Two uprights carry a light cross boom with satellite aerials behind a rover's battery tray, and four are needed a year. Each stands against the tray's 3 mm rear wall, which has two 6.6 mm holes one above the other, 85 mm apart; measured from the lower hole, the boom's underside is 363 mm up, and a sloping 12 mm square brace meets the upright's outboard side 259 mm up. Boom and brace are 6061 aluminium and stay joined to the upright for good, while the whole frame must come off the tray with ordinary tools; someone may lean on the boom with 200 N, fore or aft, shared by the two.

The boom and brace never come off, so I weld them, and that asks for the same alloy and flat faces to weld against. A 20 x 20 x 2 square tube of 6061-T6 gives both. It is sawn square at 383 mm, which leaves 20 mm below the lower screw.

Screws right through a thin tube would crush it. Each M6 head therefore passes an 11 mm hole in the rear wall and clamps only the wall that touches the tray, through a 6.6 mm hole.

Each post takes 100 N, 288 mm above the upper screw if the boom's middle is pushed: 29 Nm. The holes leave a section modulus of about 460 mm³ there, so the stress is near 63 MPa. That place is far from the welds and keeps its full strength.

The model, in FreeCAD:

```python
"""Boom post. z is the height above the ground, with the lower hole at 800; the tray's wall is on the -y side."""

import FreeCAD as App
import Part
from FreeCAD import Vector

CLEAR = {2.5: 2.9, 3: 3.4, 4: 4.5, 5: 5.5, 6: 6.6, 8: 9, 10: 11}  # ISO 273 medium
BOOM_Z = 1173
BOOM_SIZE = 20
BOOM_WALL = 2
POST_Z = 780
POST_BOLTS_Z = (800, 885)


def drill(places, d, depth):
    return [Part.makeCylinder(d / 2, depth, p, Vector(0, -1, 0)) for p in places]


def square_tube(z0, z1):
    inner = BOOM_SIZE - 2 * BOOM_WALL
    outside = Part.makeBox(BOOM_SIZE, BOOM_SIZE, z1 - z0, Vector(-BOOM_SIZE / 2, -BOOM_SIZE / 2, z0))
    inside = Part.makeBox(inner, inner, z1 - z0, Vector(-inner / 2, -inner / 2, z0))
    return outside.cut(inside)


part = square_tube(POST_Z, BOOM_Z - BOOM_SIZE / 2)
bolts = [Vector(0, BOOM_SIZE / 2, z) for z in POST_BOLTS_Z]
part = part.cut(drill(bolts, CLEAR[6], BOOM_SIZE))
part = part.cut(drill(bolts, 11, BOOM_WALL))  # the heads pass this wall and clamp the other

result = part.removeSplitter()
Part.show(result)
```
